Two cables from a robot plug into the top of a control housing. I need the piece that holds their receptacles and closes the opening below them.

Datum is the centre of the opening, on the housing's flat top. The opening is 62 x 28 mm with R6 corners, and a foam ring 2.4 mm wide surrounds it. There are four M4 threads at ±40 mm along and ±16 mm across, 11.4 mm deep. A window on one side and screw heads on the other limit you to ±44.25 mm along. Across, the housing ends 22.5 mm to the front and 23 mm to the back.

Each receptacle has an M20 x 1.5 thread 9 mm long and a 22 mm hexagon above it. The wires leave below and need room to bend into the opening. Cables tug at the plugs, and dust and splashes must stay out. Make 300 a year.

The receptacles need thread in solid metal and free space under it for wires, so the cap is a hollow block. It stands 25 mm high with an 18 mm deep pocket of the same outline as the opening. The 7 mm roof gives each receptacle 7 / 1.5 = 4.7 turns of thread, which stands up to tugging cables.

The receptacles sit 37 mm apart, leaving more than 11 mm between their hexagons for fingers and plugs. At each end the block steps down to a 15 mm shoulder. An M4 x 25 screw there reaches 10 mm into the housing, and its 7 mm head clears the raised part by 0.5 mm.

The base is 88 mm long, inside the limit on both sides, and covers the foam ring all round. I mill it from 6061 bar in two set-ups, one from above and one for the pocket. R6 pocket corners suit a stout cutter. Tumbling and black anodising finish it.

The model, in CadQuery:

```python
"""Connector cap. X runs along the housing's top, Y up from it and Z to the front; the centre of the opening is at (0, 0, -24)."""

import cadquery as cq

BOTH = (-1, 1)
EDGE = 0.8
MODULE_FACE = 1.5
HOUSING_BACK = 47
HOUSING_MID = -24
CAP_L = 88
CAP_TOP_L = 72
CAP_SHOULDER = 15
CAP_H = 25
CAP_POCKET, CAP_POCKET_DEPTH = (62, 28, 6), 18
CAP_SCREWS = [(s * 40, HOUSING_MID + t * 16) for s in BOTH for t in BOTH]
SCREW_D = 4.5
RECEPTACLES = [s * 18.5 for s in BOTH]
RECEPTACLE = (20, 1.5)  # size, pitch


def top_face(y):
    """A face that looks along +Y; sketches on it run along Z, then X."""
    return cq.Workplane("ZX", origin=(0, y, 0))


def cap_outline(length, height):
    return (
        top_face(0)
        .center(-(HOUSING_BACK + MODULE_FACE) / 2, 0)
        .rect(HOUSING_BACK - MODULE_FACE, length)
        .extrude(height)
        .edges("|Y")
        .fillet(2)
    )


def cap_pocket():
    length, width, radius = CAP_POCKET
    return (
        top_face(0)
        .center(HOUSING_MID, 0)
        .rect(width, length)
        .extrude(CAP_POCKET_DEPTH)
        .edges("|Y")
        .fillet(radius)
    )


top = cap_outline(CAP_TOP_L, CAP_H).faces(">Y").edges().chamfer(EDGE)

result = (
    cap_outline(CAP_L, CAP_SHOULDER)
    .union(top)
    .cut(cap_pocket())
    .copyWorkplane(top_face(CAP_H))
    .pushPoints([(z, x) for x, z in CAP_SCREWS])
    .hole(SCREW_D)
    .copyWorkplane(top_face(CAP_H))
    .pushPoints([(HOUSING_MID, x) for x in RECEPTACLES])
    .hole(RECEPTACLE[0], 10.2)
)
```
